- Keeps hands and leaves out of the upper sprocket of a robot's chain drive.
- Datum: the upper sprocket's centre, on the outer face of the frame rail. X along the rail, Y up, Z outward.
- The chain round this sprocket reaches 30.3 mm from its centre, and 18.3 mm out from the rail's face.
- The lower sprocket is at X −139, Y −173. A roller of 87.5 mm radius turns on the same axis and covers it. The roller's inner face is at Z 27.
- The rail spans Y −136 to −46. It has M8 slots at Y −69 and −114.
- The upper sprocket moves along the rail when the chain is tensioned.
- The gearbox stands behind the upper sprocket, on a plate whose top is at Y −40. Its side is at Z −24 and its round boss at Z −20.5. The sprocket's hub, 33 mm across, starts at Z −8.
- A hand may lean on the guard anywhere with 100 N.
- Wet; 20 a year for this side.

The guard must fit between the chain at 18.3 mm and the roller's face at 27 mm. A 3.04 mm sheet with its outer face at 27 mm leaves 5.7 mm to the chain. Being level with the roller, it is cut away round it at 93 mm radius, which gives a 5.5 mm gap.

Four rims fold in toward the frame: one above, one along the chain's slant, one on the far side and one along the bottom. They stop a sheet's thickness short of the corners, so each folds freely. The far rim goes on as the foot, with two 9 mm holes for the rail's slots. When the chain is tensioned, the guard slides along too.

100 N at the slanted edge's low end, 163 mm from the foot's fold, gives at most 67 MPa there. The slanted rim ends 2 mm off the rail and comes to rest on it before the sheet reaches the chain. 5052 aluminium takes that and folds without cracking. Black powder coating protects it. Without the bottom rim, fingers would fit through a 24 mm gap there. The rim starts at X −45, 8.5 mm from the chain's lower run, which leaves through the part that stays open.

Alone, the guard doesn't keep hands out. Fingers fit through the 26 mm gap between the top rim and the gearbox, where the chain runs 17 mm below the rim's top. A back plate of the same sheet closes it. It is a piece of its own, and is asked of the drive's designer. Until it is on, the chain mustn't run. The plate fills the guard's outline above Y −38: from X −91 to 75 at its lower edge, and from X −22 to 75 at its top, Y 47. It has a 37 mm round hole for the sprocket's hub, so it goes over the gearbox's shaft before the sprocket does. Two M6 screws at X 63, Y −20 and 20, go through the foot into nuts pressed into the plate, and hold it to the back of the foot. A hand that leans on the plate from behind presses it onto the rims, 2 mm away, before it reaches the chain.

The model, in CadQuery:

```python
"""Chain guard right. Four rims turn in toward the frame; the far one goes on as the foot.

The origin is on the upper sprocket's axis; z = 0 is the guard's outer face, 27 mm out from the rail's face.
"""

import math
import cadquery as cq

SHEET = 3.04
PLATE = 6.35
BEND_R = 4
BEND_OUT = BEND_R + SHEET
CLEAR = {3: 3.4, 4: 4.5, 5: 5.5, 6: 6.6, 8: 9, 12: 13.5}
PROFILE = 45
HALF = PROFILE / 2
BLOCK_H = 36.5
ROLLER_D = 175
CHAIN_PITCH = 12.7
CHAIN_LINKS = 50
AXLE_TEETH = 18
MOTOR_TEETH = 12
FREE_LINKS = CHAIN_LINKS - (AXLE_TEETH + MOTOR_TEETH) / 2
CHAIN_CENTRES = CHAIN_PITCH / 4 * (FREE_LINKS + math.sqrt(FREE_LINKS ** 2 - 2 * ((AXLE_TEETH - MOTOR_TEETH) / math.pi) ** 2))
FRAME_W = 340
BASE_TOP_H = 2 * PROFILE
DECK_H = 320
CROSS_SCREW_HS = (HALF, 3 * HALF, DECK_H + HALF, DECK_H + 3 * HALF)
GEAR_FOOT = 40
GEAR_H = BASE_TOP_H + PLATE + GEAR_FOOT
CHAIN_SLOPE = math.asin((GEAR_H + BLOCK_H) / CHAIN_CENTRES)
GUARD_X, GUARD_ROUND, GUARD_LOW, GUARD_RIM = 197, 40, 125, 25  # its outer face, from the robot's middle; its reach round and under the upper sprocket; its rims' depth
GUARD_FOOT, GUARD_SCREW, GUARD_GAP = 28, 16, 5.5

GUARD_DEEP = GUARD_X - FRAME_W / 2
CHAIN_WAY = cq.Vector(math.cos(CHAIN_SLOPE), math.sin(CHAIN_SLOPE))
CHAIN_SIDE = cq.Vector(-CHAIN_WAY.y, CHAIN_WAY.x) * GUARD_ROUND
GUARD_HOLLOW = ROLLER_D / 2 + GUARD_GAP  # the roller itself covers the lower sprocket
GUARD_CORNERS = [cq.Vector(GUARD_ROUND, -GUARD_LOW), cq.Vector(GUARD_ROUND, GUARD_ROUND), cq.Vector(-GUARD_ROUND * math.tan(CHAIN_SLOPE / 2), GUARD_ROUND),
                 CHAIN_SIDE - CHAIN_WAY * (CHAIN_CENTRES - math.sqrt(GUARD_HOLLOW ** 2 - GUARD_ROUND ** 2))]
GUARD_HOLES = [(GUARD_ROUND + BEND_OUT + GUARD_SCREW, h - GEAR_H) for h in CROSS_SCREW_HS[:2]]
GUARD_EXIT = cq.Vector(-48, -GUARD_LOW)  # the bottom edge has no rim beyond this, where the chain's lower run leaves
BACK_HOLES = [(GUARD_HOLES[0][0], y) for y in (-20, 20)]  # for the back plate's M6 screws


def guard_face():
    points = [(p.x, p.y) for p in GUARD_CORNERS]
    return (
        cq.Workplane("XY")
        .polyline([*points, (points[-1][0], -GUARD_LOW)]).close()
        .extrude(-SHEET)
        .moveTo(-CHAIN_WAY.x * CHAIN_CENTRES, -CHAIN_WAY.y * CHAIN_CENTRES)
        .circle(GUARD_HOLLOW)
        .cutThruAll()
    )


def guard_edges():
    """The far, the top, the slanted and the bottom edge, each stopping short of its corners: (start, length, along, outward)."""
    for start, end in [*zip(GUARD_CORNERS, GUARD_CORNERS[1:]), (GUARD_EXIT, GUARD_CORNERS[0])]:
        along = (end - start).normalized()
        yield start + along * SHEET, (end - start).Length - 2 * SHEET, along, cq.Vector(along.y, -along.x)


def bent_strip(plane, foot):
    """The section of a rim of SHEET, with the brake's radius at each corner; the foot has a second bend, outward."""
    section = (
        cq.Workplane(plane)
        .moveTo(-1, 0)
        .lineTo(0, 0)
        .tangentArcPoint((BEND_OUT, -BEND_OUT), relative=False)
    )
    if foot:
        section = (
            section
            .lineTo(BEND_OUT, BEND_OUT - GUARD_DEEP)
            .tangentArcPoint((BEND_OUT + BEND_R, SHEET - GUARD_DEEP), relative=False)
            .lineTo(BEND_OUT + GUARD_FOOT, SHEET - GUARD_DEEP)
            .lineTo(BEND_OUT + GUARD_FOOT, -GUARD_DEEP)
            .lineTo(BEND_OUT + BEND_R, -GUARD_DEEP)
            .tangentArcPoint((BEND_R, BEND_OUT - GUARD_DEEP), relative=False)
        )
    else:
        section = section.lineTo(BEND_OUT, -GUARD_RIM).lineTo(BEND_R, -GUARD_RIM)
    return (
        section
        .lineTo(BEND_R, -BEND_OUT)
        .tangentArcPoint((0, -SHEET), relative=False)
        .lineTo(-1, -SHEET)
        .close()
    )


part = guard_face()
for k, (start, length, along, out) in enumerate(guard_edges()):
    plane = cq.Plane(origin=start, xDir=out, normal=along * -1)
    part = part.union(bent_strip(plane, foot=k == 0).extrude(-length))

part = part.pushPoints(GUARD_HOLES).hole(CLEAR[8])
part = part.pushPoints(BACK_HOLES).hole(CLEAR[6])

result = part
```
